- Holds a pair of angular contact bearings in the aluminium housing of a vacuum pump, against a lip at their far end.
- Datum: the exposed face of the bearings' outer ring, measured rearward.
- That face can be pressed on between 46.3 and 50 mm diameter. The bearing's seal lies 0.3 mm below it.
- Housing thread: M54 × 1, from 2 mm ahead of the face to 12 mm behind it. A plain 55 mm bore follows, to 36 mm.
- The ring is fitted from behind, down that bore and through a motor stator 80 mm across inside, before the shaft goes in.
- Later a sleeve 33 mm across turns inside it at 1,800 rpm.
- Worst load: 1,250 N rearward, when the pump starts against a full inlet.
- The face must press evenly, or the bearings tilt.
- 4,000 a year, in warm air.

This ring takes the whole rearward thrust, yet can only be reached from behind, deep in a bore. An externally threaded ring fits that: it needs no flange or screws, and it clamps the bearings without play.

It is 10 mm long. Four slots, 5 mm wide and 3 mm deep, cross its rear face, so a tubular spanner can drive it from the end. About 6 mm of full thread remains ahead of them: 1,250 N / (π × 53 × 6 × 0.5) = 2.5 MPa of shear, which is little even for the housing's aluminium.

The 45 mm bore lets the ring cover the full pressing face of the bearing and leaves 6 mm round the turning sleeve.

It is turned from C45 tube, since an aluminium ring could seize in the aluminium thread. Thread and front face are cut in one chucking, which makes them square to each other. The slots are milled and the ring is blackened. Thread lock keeps it from working loose.

CAD program (OpenSCAD, mm):

```openscad
// Lock ring. Screwed into the housing from behind, with thread lock; slotted for a tubular spanner.
// z runs forward from the slotted rear face; the front face, at z = LOCK_L, presses on the bearing's outer ring, the brief's datum.

$fn = 180;

LOCK_THREAD = 54;
LOCK_L = 10;
LOCK_SLOT = [5, 3];
RETAINER_BORE = 45;

eps = 0.01;

// A solid of revolution about z from [radius, z] corners.
module turned(profile) {
    rotate_extrude() polygon(profile);
}

r = LOCK_THREAD / 2;

difference() {
    turned([
        [RETAINER_BORE / 2, 0],
        [r, 0],
        [r, LOCK_L - 0.7],
        [r - 0.7, LOCK_L],
        [RETAINER_BORE / 2, LOCK_L]
    ]);
    for (a = [0, 90])
        rotate([0, 0, a])
            translate([-(LOCK_THREAD + 2) / 2, -LOCK_SLOT[0] / 2, -eps])
                cube([LOCK_THREAD + 2, LOCK_SLOT[0], LOCK_SLOT[1] + eps]);
}
```
